- One of four legs between a drone's skids and its body, leaning 20 degrees from vertical.
- Datum: the skid's axis, with s measured up the leg.
- All fittings have 20.15 mm bores. The lower one stops the leg at s = 13, and the upper one holds it from s = 462 to s = 499.
- Clamps sit at s = 132 and s = 350, each with a 3.4 mm cross hole there, running in and out. The upper one also carries the spray tank and must not slip.
- The body fitting has a 4.2 mm cross hole at s = 474, running fore and aft.
- The skid fitting has a 3.4 mm cross hole at s = 25, running in and out.
- Landing load at the skid: 240 N upward, or 480 N when one side lands first.
- Pesticide and daily washing. No metal welding is available.
- Needed each year: 12,000.

Bending sets the wall, and the tank is not counted on to brace the legs. At the upper clamp the lever is 350 x sin 20° = 120 mm, so a one-sided landing gives 57 N·m. A 20 x 1.5 mm tube with 3 mm holes in its outer fibres has a section modulus of 298 mm³ and reaches 193 MPa. At the mouth of the body fitting, s = 462, the lever is 158 mm and the moment 76 N·m; the tube is undrilled there, with 375 mm³, and reaches 202 MPa. 6061-T6 yields at about 240 MPa. With a 1 mm wall the stress at that mouth would be 281 MPa.

The leg is therefore plain drawn tube, sawn to 486 mm, drilled and anodised against the spray. Nothing is bent or welded.

At s = 25, 132 and 350, M3 threads are tapped through both walls, so a screw through each fitting locks it in place and the clamp need not hold by friction alone. At s = 474 a plain 4.2 mm hole takes the M4 bolt by which the leg comes off.

The model, in build123d:

```python
"""Leg."""

import math
from build123d import *

LEG_D, LEG_WALL = 20, 1.5
LEG_S = (13, 499)
TEE_SCREW_S = 25
RUNG_S = (132, 350)
SOCKET_BOLT_S = 474


def tan(angle):
    return math.tan(math.radians(angle))


def inset(points, by):
    """The polygon with every side moved inward, counter-clockwise."""
    corners = [Vector(p) for p in points]
    if sum(a.cross(b).Z for a, b in zip(corners, corners[1:] + corners[:1])) < 0:
        corners.reverse()
    normals = [Vector(0, 0, 1).cross(b - a).normalized() for a, b in zip(corners, corners[1:] + corners[:1])]
    moved = [c + (m + n) * (by / (1 + m.dot(n))) for c, m, n in zip(corners, normals[-1:] + normals, normals)]
    return [(p.X, p.Y) for p in moved]


def turned(profile, plane=Plane.XY):
    """A profile of (radius, height), revolved about the plane's normal."""
    with BuildPart() as part:
        with BuildSketch(Plane.XZ):
            Polygon(*inset(profile, 0), align=None)
        revolve(axis=Axis.Z)
    return plane.location * part.part


def peg(d, z0, z1, draft=0, at=(0, 0), plane=Plane.XY):
    """A round boss or core pin of diameter d at z0, narrowing toward z1."""
    profile = [(0, z0), (d / 2, z0), (d / 2 - abs(z1 - z0) * tan(draft), z1), (0, z1)]
    return turned(profile, Plane(plane.location * Pos(*at)))


def cut(*tools):
    add(list(tools), mode=Mode.SUBTRACT)


ALONG_X = Plane.YZ  # sketch in (y, z), height along +x
ALONG_Y = Plane.ZX  # sketch in (z, x), height along +y


def tube(d, wall, start, end, plane):
    with BuildPart() as length:
        with BuildSketch(plane.offset(start)):
            Circle(d / 2)
            Circle(d / 2 - wall, mode=Mode.SUBTRACT)
        extrude(amount=end - start)
    return length.part


with BuildPart() as leg:
    add(tube(LEG_D, LEG_WALL, *LEG_S, Plane.XY))
    cut(peg(4.2, -LEG_D, LEG_D, at=(SOCKET_BOLT_S, 0), plane=ALONG_Y))
    cut(*(peg(3, -LEG_D, LEG_D, at=(0, s), plane=ALONG_X) for s in (TEE_SCREW_S, *RUNG_S)))  # tapped M3 through both walls

result = leg.part
```
